Lower hull half of a palm-sized quadcopter, 200,000 a year. Datum: floor under the rotors' centre, nose −y, mm.

The upper half meets it at z 25.2; 1.4 screws on the arm axes (±24.2, ±29.7). Arm roots: z 22.2–28.2, bore 3.5–3.6, radius 3.6, heel radius 5 at 105° from the arm, top bumps to 4.2. Arms open 37° off square and fold 132° inward; hold them open against 3.3 mN m.

Battery: 22.6 wide, floor z 16.25, lower edges bevelled 2, slides from the tail to y −13.6; latch 10 wide, barb 0.9 at y 26.

Flight board: underside z 28.7, screws (±7, −15.9). Video board: 18 × 43, top z 11.5, screws (6.5, −6.6), (−6.5, 17.7); flush cover, z 8.6.

Camera: axis y −31, z 14.4, barrel 12.4 × 17.7, axles 3, O-rings 3 × 1 at x ±10.6. Nose pegs: 1.2, at x ±10.8, z 10.1 and 18.7.

So many seats in one piece, at this volume, call for injection moulding in ABS, which also springs well enough for a catch. Walls are about 1 mm.

Each arm turns on a 3.5 mm post, which tapers with the bore and leaves about 0.1 of play. The post's top, at z 28.8, stands above the arm, so the screw pulls the upper half onto the post and leaves the arm free. Beside it rises a finger, 1.8 mm thick near its root and 0.9 at its tip. Its nose stands at radius 3.8, so a bump at 4.2 must bend it to pass.

The bay leaves the battery about 0.3 mm a side. Keys fill the corners that the bevels leave free, so an inverted battery can't go home. A sill at the tail takes the barb.

In the bow, a slide forms half bearings 3.2 mm wide. Ring pockets 4.6 mm high squeeze the 5 mm rings. Posts are cored from below to keep thick spots out.

The model, in build123d:

```python
"""Lower shell."""

from functools import cache
from math import atan2, cos, degrees, hypot, radians, sin, tan
from build123d import *

WALL, THIN, STOUT = 1.0, 0.9, 1.1
DRAFT, RIB_DRAFT = 1.0, 0.7                # degrees
PLAY = 0.2
SEAM, SEAM_GAP = 25.2, 0.15                # height at which shells, arms and battery part
RIM = SEAM - SEAM_GAP
PIVOT_X, PIVOT_Y = 24.2, 29.7
ARM_ANGLE = 37.0
CAMERA_Y = -31.0
CAMERA_Z = 14.4
SHOULDER = (18.5, -33.3)
SHOULDER_END = (19.1, -13.7)
WAIST_X, WAIST_Y = 16.0, -9.7
HAUNCH = [(WAIST_X, 26.0), (18.8, 29.0), (18.8, 32.2), (11.0, 42.0)]
TAIL_Y = 39.3
TAIL_R = 44.0
BELLY, BELLY_X, CHIN_Z = 8.6, 13.5, 22.0
KEEL = [(SHOULDER[1], CHIN_Z), (-30.4, 19.6), (-25.8, BELLY), (23.8, BELLY), (27.0, 12.3), (28.8, RIM)]
SHOULDER_DRAFT, BILGE_Z = 6.0, 16.5
WELL_X, WELL_FRONT, WELL_REAR, DECK = 9.4, -23.4, 20.6, 16.1
CABLE_WINDOW = (-WELL_X + 0.3, WELL_X - 0.3, -23.0, -18.4)
FRAMES_Y = (-6.0, 4.0, 13.5)
EAR_R = 5.0
EAR_ROOT = 16.0
EAR_BOTTOM = 20.1
EAR_BEVEL = 0.9
POCKET_X = 19.2
POST_D, POST_TOP, COLLAR_D, HINGE_PLAY = 3.5, 28.8, 5.3, 0.1
ROOT_R = 3.6
STOP_ANGLE = 105.0
FINGER_ANGLE, FINGER_RAMP = 162.0, 36.0
FINGER = [(EAR_BOTTOM + WALL - 0.1, 3.3, 2.6, 3.05, 2.55), (EAR_BOTTOM + WALL + 0.4, 3.66, 1.8, 3.0, 2.5), (28.0, 3.8, 0.9, 2.4, 1.2)]
PILOT_D = 1.1
BOSS_D = 3.4
PILOT_DEPTH = 5.0
PEG_D = 1.2
PEG_CRUSH = 0.1
ARM_HALF = 3.0
LOWER_EAR_FACE = SEAM - ARM_HALF - HINGE_PLAY / 2
DRUM_R, DRUM_X, CHEEK_X = 6.2, 8.85, 12.6
CHEEK_IN = DRUM_X + 0.15
AXLE_D = 3.0
CHEEK_PEG_Z = 4.3
RING_CORD, RING_SQUEEZE, RING_X = 1.0, 0.2, 10.6       # an O-ring on each axle holds the tilt
GLAND_R, GLAND_DEPTH = AXLE_D / 2 + RING_CORD - RING_SQUEEZE, AXLE_D / 2 + RING_CORD + PLAY
CASE_X = 11.3
CASE_FRONT = -13.6
CASE_RAKE = 30.0
CASE_KEY = 2.0                             # the bevelled lower edges let the case in one way up only
BAY_X, BAY_WALL_Z = CASE_X + PLAY, (11.0, 27.4)
HOOD_X = 13.6
HOOD_Y = 30.1
LATCH_WIDTH = 10.0
SILL = 14.9
CONNECTOR = (7.4, 3.4)
BOARD_THICK = 0.8
FLIGHT_Z = 28.7
FLIGHT_SCREWS = [(-7.0, -15.9), (7.0, -15.9)]
VIDEO_Z = BELLY + 2.1
VIDEO_SCREWS = [(6.5, -6.6), (-6.5, WELL_REAR - 2.9)]
FAR = 60.0
CUT, KEEP = Mode.SUBTRACT, Mode.INTERSECT


def slope(angle):
    return tan(radians(angle))


def polar(r, angle):
    return r * cos(radians(angle)), r * sin(radians(angle))


def sketch(points, plane=Plane.XY):
    """A closed outline on a plane, facing along the plane's normal."""
    area = sum(a[0] * b[1] - b[0] * a[1] for a, b in zip(points, points[1:] + points[:1]))
    return Face(Wire.make_polygon([plane.from_local_coords(p) for p in (points if area > 0 else points[::-1])]))


def level(z):
    return Plane.XY.offset(z)


def box(x0, x1, y0, y1):
    x0, x1, y0, y1 = *sorted((x0, x1)), *sorted((y0, y1))
    return [(x0, y0), (x1, y0), (x1, y1), (x0, y1)]


def both_sides(half):
    return half + [(-x, y) for x, y in reversed(half)]


def inset(points, by):
    """A counter-clockwise outline with its edges moved inward, all alike or each by its own distance."""
    by = by if isinstance(by, list) else [by] * len(points)
    lines = []
    for (x0, y0), (x1, y1), d in zip(points, points[1:] + points[:1], by):
        length = hypot(x1 - x0, y1 - y0)
        nx, ny = (y0 - y1) / length, (x1 - x0) / length
        lines.append((nx, ny, nx * x0 + ny * y0 + d))
    return [((c * e - f * b) / (a * e - d * b), (a * f - d * c) / (a * e - d * b)) for (a, b, c), (d, e, f) in zip(lines[-1:] + lines, lines)]


def pad(points, start, end, taper=0.0, plane=Plane.XY):
    """An outline extruded from start to end along a plane's normal; it narrows toward end by taper."""
    base = plane.offset(start)
    with BuildPart() as p:
        extrude(sketch(points, base), end - start, dir=plane.z_dir)
        if taper:
            sides = p.faces().filter_by(lambda f: abs(f.normal_at().dot(plane.z_dir)) < 0.01)
            draft(sides, base, taper if end > start else -taper)
    return p.part


def turned(profile, at=(0, 0)):
    """A profile of radii and heights revolved about the upright axis through at."""
    with BuildPart() as p:
        revolve(sketch(profile, Plane.XZ), Axis.Z)
    return Pos(*at) * p.part


def pin(d, start, end, at=(0, 0), taper=0.0):
    """An upright round of diameter d at start, which narrows toward end by taper."""
    return turned([(0, start), (d / 2, start), (d / 2 - abs(end - start) * slope(taper), end), (0, end)], at)


def socket(start, end, at):
    """A hexagonal hole whose flats a peg crushes."""
    with BuildPart() as p:
        with BuildSketch(level(start)):
            with Locations(at):
                RegularPolygon((PEG_D - PEG_CRUSH) / 2, 6, major_radius=False)
        extrude(amount=end - start)
    return p.part


def lengthwise(upright):
    """Lays an upright shape along y: its heights become y, and its y becomes -z."""
    return Rot(-90, 0, 0) * upright


def crosswise(upright):
    """Lays an upright shape along x."""
    return Rot(0, 90, 0) * upright


def pair(shape):
    return [shape, shape.mirror(Plane.YZ)]


def hinge_place(side, end):
    x, y = polar(1, ARM_ANGLE)
    return Pos(side * PIVOT_X, end * PIVOT_Y) * Rot(0, 0, degrees(atan2(end * y, side * x)))


def at_hinges(shape):
    """A feature drawn at one fold hinge, patterned to all four."""
    rear = pair(hinge_place(1, 1) * shape)
    return rear + [s.mirror(Plane.XZ) for s in rear]


def on_line(a, b, x):
    return x, a[1] + (b[1] - a[1]) * (x - a[0]) / (b[0] - a[0])


SHOULDER_ROOT = on_line(SHOULDER_END, (WAIST_X, WAIST_Y), 11.0)


@cache
def ear(depth, start, end):
    """A round-ended ear from the seam to its bevelled outer face."""
    way, r, bevel = 1 if end > start else -1, EAR_R - depth * THIN, EAR_BEVEL - 0.45 * depth
    face = end - way * depth
    side = r - (abs(face - start) - bevel) * slope(DRAFT)
    flank = [(r, start), (side, face - way * bevel), (side - bevel, face)]
    with BuildPart() as p:
        extrude(sketch(both_sides(flank), Plane.YZ), -EAR_ROOT + depth)
        revolve(sketch([(0, start), *flank, (0, face)], Plane.YZ), Axis((0, 0, 0), (0, 0, -1)), 180)
    return p.part


def wall_line(v, x=POCKET_X):
    """The point of a lengthwise wall that lies v beside the hinge's centre line."""
    c, s = polar(1, ARM_ANGLE)
    return (x - PIVOT_X + v * s) / c, v


def arm_pocket(reach=EAR_R + 1):
    """The room between the ears in which an arm swings; the stub that it leaves is the stop."""
    return [wall_line(-reach), (reach, -reach), (reach, reach), polar(reach / sin(radians(STOP_ANGLE)), STOP_ANGLE), polar(ROOT_R, STOP_ANGLE), wall_line(ROOT_R - 0.1)]


def pilot(mouth, end, at=(0, 0)):
    """The cored hole for a screw."""
    return pin(PILOT_D + 0.05, mouth, end, at, RIB_DRAFT)


def pocket_wall(start, end):
    inner, (u, v), (du, dv) = POCKET_X - STOUT - 0.1, wall_line(-1), polar(STOUT + 0.1, -ARM_ANGLE)
    return pad([wall_line(-EAR_R + 0.5), (u, v), (u - du, v - dv), wall_line(-EAR_R + 0.5, inner)], start, end, RIB_DRAFT)


@cache
def lower_skin(depth):
    """The hull under the seam: a tub with shoulders at both ends."""
    over = RIM + 2
    section = both_sides([(BELLY_X - 0.7, BELLY), (BELLY_X + 0.12, BELLY + 0.7), (WAIST_X + (over - RIM) * (WAIST_X - BELLY_X) / (RIM - BELLY), over)])
    keel = [on_line(*KEEL[:2], SHOULDER[1] - 8), *KEEL[1:-1], on_line(*KEEL[-2:], KEEL[-1][0] + 1)]
    front = both_sides([on_line(SHOULDER_END, SHOULDER, SHOULDER[0] - 0.2), SHOULDER_END, SHOULDER_ROOT])
    rear = both_sides([(WAIST_X - 2, HAUNCH[0][1] - 2), *HAUNCH[1:]])
    bilge = both_sides([(BELLY_X, BILGE_Z - 0.7), (SHOULDER_END[0] + 1, EAR_BOTTOM + 1.2), (SHOULDER_END[0] + 1.1, over)])
    with BuildPart() as shoulders:
        add(pad(inset(front, depth), RIM, BILGE_Z - 2, SHOULDER_DRAFT))
        add(pad(inset(bilge, depth), -FAR, FAR, plane=Plane.XZ), mode=KEEP)
    with BuildPart() as haunches:
        add(pad(inset(rear, depth), RIM, EAR_BOTTOM + depth, SHOULDER_DRAFT))
        add(pin(2 * (TAIL_R - depth), RIM, BELLY, (0, TAIL_Y - TAIL_R), CASE_RAKE), mode=KEEP)
    with BuildPart() as p:
        add(pad(inset(section, depth), -FAR, FAR, plane=Plane.XZ))
        add(shoulders.part)
        add(pad(inset(keel, depth), -FAR, FAR, plane=Plane.YZ), mode=KEEP)
        add(haunches.part)
        add(pad(box(-FAR, FAR, SHOULDER[1], FAR), 0, RIM), mode=KEEP)
    return p.part


def well(depth):
    """The belly's compartment for the video board, grown by depth."""
    return pad(inset(box(-WELL_X, WELL_X, WELL_FRONT, WELL_REAR), -depth), BELLY, DECK - WALL + depth, DRAFT)


def detent_finger():
    """A tapered spring that stands beside the arm's root, with a ramp on each side of its nose."""
    sections = []
    for z, nose, thick, width, land in FINGER:
        half = [(nose, land / 2), (nose + (width - land) / 2 * slope(FINGER_RAMP), width / 2), (nose + thick, width / 2)]
        sections.append(sketch(half + [(r, -v) for r, v in reversed(half)], level(z)))
    with BuildPart() as p:
        loft(sections, ruled=True)
    return Rot(0, 0, FINGER_ANGLE) * p.part


def bay():
    """The battery's way through the tail, with keys in its lower corners and a sill for the latch."""
    notch, key = LATCH_WIDTH / 2 + 0.6, CASE_KEY - 0.1
    section = both_sides([(notch, SILL), (notch + 0.1, DECK), (BAY_X - key, DECK), (BAY_X + 0.1, DECK + key + 0.1), (BAY_X + 0.55, SEAM + 1)])
    return pad(section, -WELL_REAR - 2 * WALL, -FAR, plane=Plane.XZ)


def bay_wall():
    """Guides the battery, and fences off the slack of the rear motor leads."""
    (foot, top), end = BAY_WALL_Z, KEEL[-1][0]
    section = [(BAY_X - 0.1, BELLY), (WAIST_X, BELLY), (WAIST_X, foot), (BAY_X + 1.14, foot), (BAY_X + 0.08 + THIN, top), (BAY_X + 0.08, top)]
    side = [(FRAMES_Y[-1], BELLY), (end, BELLY), (end, RIM), (end - 3, top), (FRAMES_Y[-1], top)]
    lead_in = [(0, end - 3), (BAY_X - 0.3, end - 3), (BAY_X + 0.5, end + 1), (0, end + 1)]
    with BuildPart() as p:
        add(pad(section, 0, -FAR, plane=Plane.XZ))
        add(pad(side, 0, FAR, plane=Plane.YZ), mode=KEEP)
        add(pad(lead_in, BELLY, top + 1, -RIB_DRAFT), mode=CUT)
    return p.part


def hood_relief():
    """Lowers the rim under the battery's hood, with a ramp at the tail."""
    ramp, low = TAIL_Y - 4.5, RIM - 0.3
    with BuildPart() as p:
        add(pad(box(-HOOD_X - 0.5, HOOD_X + 0.5, HOOD_Y, TAIL_Y), SEAM, RIM - 2, 5))
        add(pad([(0, low), (ramp, low), (ramp + 2.5, low - 1), (FAR, low - 1), (FAR, FAR), (0, FAR)], -FAR, FAR, plane=Plane.YZ), mode=KEEP)
    return p.part


def stop_block():
    """Thickens the ear's wall where the heel strikes it."""
    v = ROOT_R - 0.03
    return pad([(0, v), (-2.0, v), (-3.8, EAR_R - 0.6), (0, EAR_R - 0.6)], EAR_BOTTOM + WALL / 2, RIM, RIB_DRAFT)


def camera_notch():
    """The opening in the bow for the drum and the nose insert's cheeks."""
    return pad(both_sides([(CHEEK_X + 1, -FAR), (CHEEK_X + 0.1, CAMERA_Y), (CHEEK_IN + 0.07, CAMERA_Y), (CHEEK_IN, WELL_FRONT - THIN + 0.1)]), BELLY - 2, RIM)


def rear_cheek():
    return pad(box(CHEEK_IN - PLAY, CHEEK_X, CAMERA_Y - 1, WELL_FRONT - 0.3), CAMERA_Z + DRUM_R, BELLY, RIB_DRAFT)


def rear_cheek_core():
    return pad(box(CHEEK_IN + WALL, CHEEK_X - WALL, CAMERA_Y + GLAND_DEPTH + STOUT, WELL_FRONT - WALL - 0.3), CAMERA_Z + DRUM_R, BELLY + WALL, RIB_DRAFT)


def axle_seats():
    return Pos(0, CAMERA_Y, CAMERA_Z) * crosswise(pin(AXLE_D + PLAY, -RING_X, RING_X))


def glands(depth):
    """Pockets behind (+) or ahead of (-) the cheeks' seam. Roof and floor squeeze the friction rings, so these don't push the nose off."""
    return pair(pad(box(CHEEK_IN + WALL, CHEEK_X - WALL, CAMERA_Z - GLAND_R, CAMERA_Z + GLAND_R), -CAMERA_Y, -CAMERA_Y - depth, DRAFT, Plane.XZ))


CHEEK_PEGS = [(side * (CHEEK_IN + CHEEK_X) / 2, -CAMERA_Z + dz) for side in (1, -1) for dz in (CHEEK_PEG_Z, -CHEEK_PEG_Z)]


def cheek_sockets():
    return [lengthwise(socket(CAMERA_Y - 0.2, CAMERA_Y + 2.4, at)) for at in CHEEK_PEGS]


def post_cores():
    """Holes that core the posts from below."""
    return at_hinges(pin(1.7, EAR_BOTTOM - 1, POST_TOP - PILOT_DEPTH - WALL, taper=DRAFT)) + [pin(1.8, DECK - WALL - 1, FLIGHT_Z - PILOT_DEPTH - WALL, at, DRAFT) for at in FLIGHT_SCREWS]


with BuildPart() as room:
    add(lower_skin(WALL))
    add(at_hinges(ear(WALL, RIM, EAR_BOTTOM)))
    add(well(WALL), mode=CUT)
with BuildPart() as frames:
    # frames guide the battery; tail walls close the haunches
    for y in FRAMES_Y:
        add(pair(pad(box(BAY_X - 0.1, WAIST_X, y - 0.65, y + 0.65), BELLY, RIM, RIB_DRAFT)))
    add(pair(pad(box(BAY_X - 1, BAY_X + WALL + 0.45, KEEL[-1][0] - 1.5, FAR), EAR_BOTTOM, RIM, RIB_DRAFT)))
    add(lower_skin(WALL / 2), mode=KEEP)
with BuildPart() as fences:
    add(pair(bay_wall()))
    add(lower_skin(WALL / 2).fuse(pad(box(-FAR, FAR, 0, FAR), RIM, FAR)), mode=KEEP)
with BuildPart() as p:
    add(lower_skin(0))
    add(at_hinges(ear(0, RIM, EAR_BOTTOM)))
    add(room.part, mode=CUT)
    add(frames.part)
    add(at_hinges(pocket_wall(EAR_BOTTOM + WALL / 2, RIM)))
    add(at_hinges(stop_block()))
    add(at_hinges(pad(arm_pocket(), LOWER_EAR_FACE, SEAM + 1)), mode=CUT)
    add(at_hinges(detent_finger()))
    add([bay(), hood_relief()], mode=CUT)
    add(fences.part)
    # cheeks with half bearings for the camera
    add(pair(rear_cheek()))
    add([camera_notch(), axle_seats(), *glands(GLAND_DEPTH), *pair(rear_cheek_core()), *cheek_sockets()], mode=CUT)
    # video board's well, its bosses and the cable window
    add(well(0), mode=CUT)
    add(pad(box(*CABLE_WINDOW), DECK - WALL - 1, DECK + 1), mode=CUT)
    for at in VIDEO_SCREWS:
        add(pin(BOSS_D, DECK - WALL / 2, VIDEO_Z + BOARD_THICK, at, DRAFT))
        add(pilot(VIDEO_Z + BOARD_THICK, DECK - THIN + 0.1, at), mode=CUT)
    # pivot posts on thrust collars
    add(at_hinges(turned([(0, EAR_BOTTOM + WALL / 2), (COLLAR_D / 2, EAR_BOTTOM + WALL / 2), (COLLAR_D / 2 - 0.05, LOWER_EAR_FACE), (POST_D / 2, LOWER_EAR_FACE),
                          (POST_D / 2 - 0.06, POST_TOP - 0.3), (POST_D / 2 - 0.3, POST_TOP), (0, POST_TOP)])))
    add(at_hinges(pilot(POST_TOP, POST_TOP - PILOT_DEPTH)), mode=CUT)
    # the frames rise past the seam: they carry the flight board and locate the upper shell
    for y in FRAMES_Y:
        add(pair(pad(box(BAY_X + 0.08, WAIST_X - WALL - PLAY, y - 0.47, y + 0.47), RIM, FLIGHT_Z, RIB_DRAFT)))
    for at in FLIGHT_SCREWS:
        add(pin(BOSS_D + 0.3, DECK - WALL / 2, FLIGHT_Z, at, RIB_DRAFT))
        add(pilot(FLIGHT_Z, FLIGHT_Z - PILOT_DEPTH, at), mode=CUT)
    # end wall of the bay, under the battery plug
    add(pad(box(-FLIGHT_SCREWS[1][0], FLIGHT_SCREWS[1][0], CASE_FRONT - STOUT - 0.1, CASE_FRONT + 0.05), DECK - WALL / 2, SEAM - CONNECTOR[1] / 2 - 0.5, RIB_DRAFT))
    add(post_cores(), mode=CUT)

result = p.part
```
